Inside the turning joint at a robot's base, a fixed tube keeps grease away from the cable harness, which is about 32 mm thick and twists as it rises. The tube stands in an 80 H7 bore that runs through the 18 mm thick roof of the base; round that bore are four M6 threads on a 100 mm circle and an O-ring in the seat face. Measured up from this face, the space round the tube is 120 mm wide for the first 23 mm and 84 mm wide above. A lip seal for an 80 mm shaft runs on it from 166 to 176 mm, turning at up to 175°/s, and the turret that holds the seal ends at 181 mm. The yearly need is 2,000.

Everything here is round about one axis, so the tube is turned from hollow C45 bar.

- A spigot 17 mm long centres it in the base. A flange 116 mm wide and 8 mm thick covers the O-ring and takes the four screws, and stays inside the 120 mm space.
- Above the flange the outside is 80 mm for the seal, which leaves 2 mm all round to the 84 mm bore.
- The seal slides at only 3.05 rad/s × 40 mm = 0.12 m/s, so the surface is left unhardened.
- The 70 mm bore gives the harness room to twist and leaves a 5 mm wall.
- The tube ends 193 mm up, 12 mm above the turret, so oil lying there can't run in.
- A 1.5 mm chamfer takes the edge off the mouth where the cables leave. Outside, the top is a cone 5 mm long from 75.5 to 80 mm, which leads the seal's lip on as the turret comes down. An 80 mm shaft needs 75.5 mm or less and 15 to 30° for this, and the cone has 24°; a 1.5 mm chamfer would start at 77 mm and rise at 45°, so the lip could fold. The cone ends 12 mm above the seal and leaves 1.25 mm of flat rim.

The model, in CadQuery:

```python
"""Cable tube. Z runs up from the underside of the base, so the seat face lies at 217."""

import cadquery as cq

PILOT_PLAY = 0.04
J1_SEAT = 217
TUBE_D = 80
LIP_CONE = (75.5, 5)  # leads the seal's lip on at the top: its small diameter and its length

START = 200
TOP = 410
BORE_D = 70
FLANGE_D = 116
FLANGE_TOP = J1_SEAT + 8
EDGE = 1.5
BOLT_CIRCLE = 100
BOLT_HOLE = 6.6

spigot = (TUBE_D - PILOT_PLAY) / 2
tube, bore, flange = TUBE_D / 2, BORE_D / 2, FLANGE_D / 2
tip, long = LIP_CONE

# The (radius, station) outline, anticlockwise, with its outside corners chamfered
outline = [
    (bore + EDGE, START),
    (spigot - EDGE, START),
    (spigot, START + EDGE),
    (spigot, J1_SEAT),
    (flange - EDGE, J1_SEAT),
    (flange, J1_SEAT + EDGE),
    (flange, FLANGE_TOP - EDGE),
    (flange - EDGE, FLANGE_TOP),
    (tube, FLANGE_TOP),
    (tube, TOP - long),
    (tip / 2, TOP),
    (bore + EDGE, TOP),
    (bore, TOP - EDGE),
    (bore, START + EDGE),
]

bolt_holes = (
    cq.Workplane("XY", origin=(0, 0, J1_SEAT - 1))
    .polarArray(BOLT_CIRCLE / 2, 45, 360, 4)
    .circle(BOLT_HOLE / 2)
    .extrude(FLANGE_TOP - J1_SEAT + 2)
)

result = (
    cq.Workplane("XZ")
    .polyline(outline)
    .close()
    .revolve(360, (0, 0, 0), (0, 1, 0))
    .cut(bolt_holes)
)
```
